To mark the ears of a show robot, a coloured trim piece is wanted for each side of its head, open toward the face like a headphone's rim. The head is a sphere of 90 mm radius. Its skull can offer a recess with a flat floor 82 mm from the centre, cut to whatever outline the trim has. The ear's middle lies on the nod axis, level with the head's centre. When the head turns a quarter, the ear passes over the rim of a collar behind it, 36 mm below that centre. The trim carries no load, but hands will touch it, so it may have no sharp outer edge. Indoor use; 160 pieces a year.

Nothing loads this piece, so looks, a firm seat and the collar decide its shape. I choose a C with an outside radius of 34 mm, which passes 2 mm above the collar's rim, and an inside radius of 27 mm. The 7 mm band leaves a wide flat face for the adhesive. The middle line of the C covers 260° and has round ends.

It is 5 mm thick. On a floor 82 mm from the head's centre, its top lies at 87 mm. The sphere falls away under it, so the ring stands about 1 mm proud at its inner edge and 3.7 mm at its outer one, while the rest sits in the recess and can't slide. A 1.5 mm radius rounds the top edges for hands.

The C is the same above and below its middle, so one shape serves both ears. It is printed flat in PA12 and painted in the accent colour before bonding, which avoids masking the skull.

CAD program (OpenSCAD, mm):

```openscad
// Ear ring. z = 0 is its underside, on the recess's floor 82 mm from the head's centre; z points out of the head and +x to its rear.

$fn = 96;

EAR_R0 = 27;
EAR_R1 = 34;
EAR_GAP = 100;
EAR_RISE = 5;
EAR_FILLET = 1.5;

half = 180 - EAR_GAP / 2;
mid = (EAR_R0 + EAR_R1) / 2;
width = EAR_R1 - EAR_R0;

// The ring's section, centred on x = 0, with its top corners rounded.
module section() {
    hull() {
        translate([-width / 2, 0])
            square([width, EAR_RISE - EAR_FILLET]);
        for (side = [-1, 1])
            translate([side * (width / 2 - EAR_FILLET), EAR_RISE - EAR_FILLET])
                circle(EAR_FILLET);
    }
}

module rounded_end() {
    rotate_extrude()
        intersection() {
            section();
            square([width, EAR_RISE + 1]);
        }
}

// A C that opens to the front.
module ear() {
    rotate([0, 0, -half])
        rotate_extrude(angle = 2 * half, $fn = 192)
            translate([mid, 0])
                section();
    for (a = [-half, half])
        rotate([0, 0, a])
            translate([mid, 0, 0])
                rounded_end();
}

ear();
```
